We need the chassis for a pull-out rack console, 30,000 a year, used indoors. Datum (mm): centre line, rear face, underside.

Slide runners bear on x=±195, M4 at y=30/145/270, z=10. Fully out, 100 N presses on the front edge. A plastic deck, located at the rear, sits over it: underside z=22.3, inside corners R1.1, M2.5 from below at (±185,64) (±185,245) (±115,311) (0,311) (-70,255) (145,262). Scoop: x=±70.5 from y=317.5. Circuit board: underside z=6.5, M3 at (-150,13) (-68,21) (-8,16) (-145,68) (-14,56) (130,36). Its plugs, at x=-104/-78/-50/106/132, y=61, go in last, from below. Hinges: M4 at (±174,11.2) (±187.5,39) (±187.5,52). Tabs beneath: M3 at (-122,9.5) (-86.5,9.5) (-34,9.5) (±35,311). Two cross members, top hats of 1 mm steel 380 long, 36 wide and 10.2 high, are spot-welded across the floor at y=165 and 289. Earth screws, M2 with Ø4 heads, pass up through the floor into the rear one at (±90,165).

Rear wall (x,z): USB 14.4x6.8 (-131.5,11.5) (-113,11.5); mini-DIN Ø10.6 (-95,14.1) (-78,14.1); D-sub 16.4x7.9 (-52.5,14.1) (102.5,14.1), jack screws 12.5 either side; power 9x11 (-26.5,13.6); M3 (±174,15) (-13,7.5) (-13,15.5).

One piece of 1 mm DC01 steel, stamped and folded up on three sides, does this together with the two cross members, which are welded in before it is zinc plated with a black passivate. Alone, its floor would sag about 22 mm between the runners under 100 N at mid-width (100 x 390³ / (48 x 210,000 x 27)); one cross member, of about 850 mm⁴, brings that to 0.7 mm. The side walls rise 19.7 mm and pass the load from the floor to the runner screws, which go into clinched M4 nuts. All bends share a 0.8 mm radius, and 1.5 mm reliefs free the rear corners. The lower M3 nut hole at x = -13 ends only 1.9 mm above the floor's inner face, where 2.8 mm is usual beside a bend. Pierced in the flat sheet, it would not stay round for its clinched nut. It is therefore pierced after folding, in a stroke of its own: the punch works from inside, and the die stands outside, where the floor is not in its way.

The rear wall stops at z = 21.2, 1.1 mm below the deck, so that it clears the deck's rounded inside corner.

A plastic deck shrinks and grows toward its fixed rear. Its nine screws therefore pass through 4 x 3 mm slots that point at the middle of the rear wall, with 0.75 mm of play each way.

Two windows, 76 x 52 mm, open the floor round the five plugs. Beside them, drawn collars 0.9 mm high lengthen the M2.5 threads for the cover plates to 1.9 mm. The front edge is cut back between x = ±71.5 for the scoop.

The part in FreeCAD (millimetres); the model still lacks the two cross members:

```python
"""Tray. Floor, two side walls that carry the slides, and the rear wall behind the ports"""

import math

import FreeCAD as App
import Part
from FreeCAD import Vector

SIDES = (1, -1)
HALF = 216
DECK_Z = 24.5
WALL = 2.2
INNER_R = WALL / 2  # where two walls meet inside
UNDER_DECK = DECK_Z - WALL
SHEET, BEND_R, RELIEF = 1, 0.8, 1.5
TRAY_X, TRAY_Y, TRAY_FRONT, TRAY_Z, TRAY_TOP = 195, 2.6, 327, 2.5, 22.2
FLOOR, TRAY_INSIDE, REAR_TOP = TRAY_Z + SHEET, TRAY_Y + SHEET, UNDER_DECK - INNER_R
DECK_SCREWS = [(s * x, y) for s in SIDES for x, y in ((185, 64), (185, 245), (115, 311))] + [(0, 311), (-70, 255), (145, 262)]
DECK_SLOT = (4, 3)  # each points at the middle of the rear wall, toward which the deck shrinks
BEAM_Y = (165, 289)
HATCH_X = (-74, 124)
HATCH_Y = 72
HATCH = (76, 52)
COLLAR_H = 0.9
HATCH_HOLES = [s * (HATCH[0] / 2 + 5) for s in SIDES]
HATCH_SCREWS = [(x + dx, HATCH_Y) for x in HATCH_X for dx in HATCH_HOLES]
PCB = 1.6
STANDOFF = 4
BOARD_Z = TRAY_Z + STANDOFF
BOARD_TOP = BOARD_Z + PCB
BOARD_SCREWS = [(-150, 13), (-68, 21), (-8, 16), (-145, 68), (-14, 56), (130, 36)]
USB_X, PS2_X, VGA_X, DC_X, SERIAL_X = (-131.5, -113), (-95, -78), -52.5, -26.5, 102.5
USB_H = 3.4
PORT_H = 6
JACK_PITCH = 25
USB_Z, PORT_Z = BOARD_TOP + USB_H, BOARD_TOP + PORT_H
DC_BODY = (9, 11)
JACK_X = [x + s * JACK_PITCH / 2 for x in (VGA_X, SERIAL_X) for s in SIDES]
ARM_HOLES = [(-13, 7.5), (-13, 15.5)]  # M3, for the cable arm; the lower one is pierced after folding
SCOOP_X = 70.5
SCOOP_Y = 317.5
CABLE_SCREWS, SCOOP_SCREWS = [(x, 9.5) for x in (-122, -86.5, -34)], [(s * 35, 311) for s in SIDES]
SLIDE_Z = 10
SLIDE_SCREWS = (30, 145, 270)
EARTH_X = (90, -90)
EARTH_SCREWS = [(x, BEAM_Y[0]) for x in EARTH_X]
POST_X = 174
LOWER_SCREW_Z = 15
FOOT_SCREWS, POST_SCREW_Y = [(187.5, 39), (187.5, 52)], 11.2

X, Y, Z = Vector(1, 0, 0), Vector(0, 1, 0), Vector(0, 0, 1)


def bent(origin, across, edge, out, top):
    """The section of a wall that leaves the floor at edge, toward out (1 or -1), and bends up to top."""
    z = TRAY_Z + BEND
    c = math.sqrt(0.5)

    def point(d, height):
        return origin + across * (edge + out * d) + Z * height

    outer, inner = point(BEND, z), point(BEND_R, z)
    outer_top, inner_top = point(BEND, top), point(BEND_R, top)
    under, over = point(0, TRAY_Z), point(0, FLOOR)
    curves = [
        Part.Arc(under, point(BEND * c, z - BEND * c), outer),
        Part.LineSegment(outer, outer_top),
        Part.LineSegment(outer_top, inner_top),
        Part.LineSegment(inner_top, inner),
        Part.Arc(inner, point(BEND_R * c, z - BEND_R * c), over),
        Part.LineSegment(over, under),
    ]
    return Part.Face(Part.Wire([curve.toShape() for curve in curves]))


def rounded(box, axis, radius):
    """The box with its edges along axis rounded."""
    edges = [e for e in box.Edges if abs(e.tangentAt(e.FirstParameter).dot(axis)) > 0.9]
    return box.makeFillet(radius, edges)


def slot(length, width, height):
    """A slot along X, centred on the origin, length over its round ends."""
    r, a = width / 2, (length - width) / 2
    curves = [
        Part.LineSegment(Vector(-a, -r, 0), Vector(a, -r, 0)),
        Part.Arc(Vector(a, -r, 0), Vector(a + r, 0, 0), Vector(a, r, 0)),
        Part.LineSegment(Vector(a, r, 0), Vector(-a, r, 0)),
        Part.Arc(Vector(-a, r, 0), Vector(-a - r, 0, 0), Vector(-a, -r, 0)),
    ]
    return Part.Face(Part.Wire([curve.toShape() for curve in curves])).extrude(Z * height)


def tray_openings():
    """Port openings of the steel rear wall: (x, z, width, height), or (x, z, diameter)."""
    return ([(x, USB_Z, 15.2, 7.8) for x in USB_X] + [(x, PORT_Z, 11.2) for x in PS2_X] + [(DC_X, BOARD_TOP + DC_BODY[1] / 2, DC_BODY[0] + 0.8, DC_BODY[1] + 0.8)]
            + [(x, PORT_Z, 18.6, 10) for x in (VGA_X, SERIAL_X)] + [(x, PORT_Z, 3.5) for x in JACK_X]
            + [(s * POST_X, LOWER_SCREW_Z, 3.4) for s in SIDES] + [(*p, 4.2) for p in ARM_HOLES])


FLOOR_HOLES = ([(s * x, y, 4.5) for s in SIDES for x, y in [(POST_X, POST_SCREW_Y), *FOOT_SCREWS]]
               + [(*p, 4.2) for p in BOARD_SCREWS + CABLE_SCREWS + SCOOP_SCREWS] + [(*p, 6) for p in EARTH_SCREWS])
BEND = BEND_R + SHEET
FLOOR_X, FLOOR_Y = TRAY_X - BEND, TRAY_Y + BEND
FLOOR_FRONT = [(FLOOR_X, TRAY_FRONT), (FLOOR_X - 4, TRAY_FRONT), (SCOOP_X + 1, TRAY_FRONT + 5), (SCOOP_X + 1, SCOOP_Y - 1)]

half = [(FLOOR_X - RELIEF, FLOOR_Y), (FLOOR_X - RELIEF, FLOOR_Y + RELIEF), (FLOOR_X, FLOOR_Y + RELIEF), *FLOOR_FRONT]
outline = half + [(-x, y) for x, y in half[::-1]]
outline.append(outline[0])
tray = Part.Face(Part.makePolygon([Vector(x, y, TRAY_Z) for x, y in outline])).extrude(Z * SHEET)

walls = []
for s in SIDES:
    section = bent(Vector(0, FLOOR_Y + RELIEF, 0), X, s * FLOOR_X, s, TRAY_TOP)
    walls.append(section.extrude(Y * (TRAY_FRONT - FLOOR_Y - RELIEF)))
section = bent(Vector(RELIEF - FLOOR_X, 0, 0), Y, FLOOR_Y, -1, REAR_TOP)
walls.append(section.extrude(X * (2 * (FLOOR_X - RELIEF))))

# drawn collars, tapped M2.5
collars = [Part.makeCylinder((2.5 + SHEET) / 2, COLLAR_H, Vector(x, y, FLOOR)) for x, y in HATCH_SCREWS]
tray = tray.multiFuse(walls + collars).removeSplitter()

cuts = []
for x, y, d in FLOOR_HOLES + [(*p, 2.5) for p in HATCH_SCREWS]:
    cuts.append(Part.makeCylinder(d / 2, BOARD_Z, Vector(x, y, 0)))

for x, y in DECK_SCREWS:
    angle = math.degrees(math.atan2(y - TRAY_Y, x))
    hole = slot(*DECK_SLOT, FLOOR)
    hole.Placement = App.Placement(Vector(x, y, 0), App.Rotation(Z, angle))
    cuts.append(hole)

for x in HATCH_X:
    hatch = Part.makeBox(*HATCH, FLOOR, Vector(x - HATCH[0] / 2, HATCH_Y - HATCH[1] / 2, 0))
    cuts.append(rounded(hatch, Z, 4))

for x, z, *size in tray_openings():
    if len(size) == 1:
        opening = Part.makeCylinder(size[0] / 2, TRAY_INSIDE, Vector(x, 0, z), Y)
    else:
        width, height = size
        opening = Part.makeBox(width, TRAY_INSIDE, height, Vector(x - width / 2, 0, z - height / 2))
        opening = rounded(opening, Y, 0.6)
    cuts.append(opening)

# for clinch nuts
for y in SLIDE_SCREWS:
    cuts.append(Part.makeCylinder(5.4 / 2, 2 * HALF, Vector(-HALF, y, SLIDE_Z), X))

result = tray.cut(cuts).removeSplitter()
Part.show(result)
```
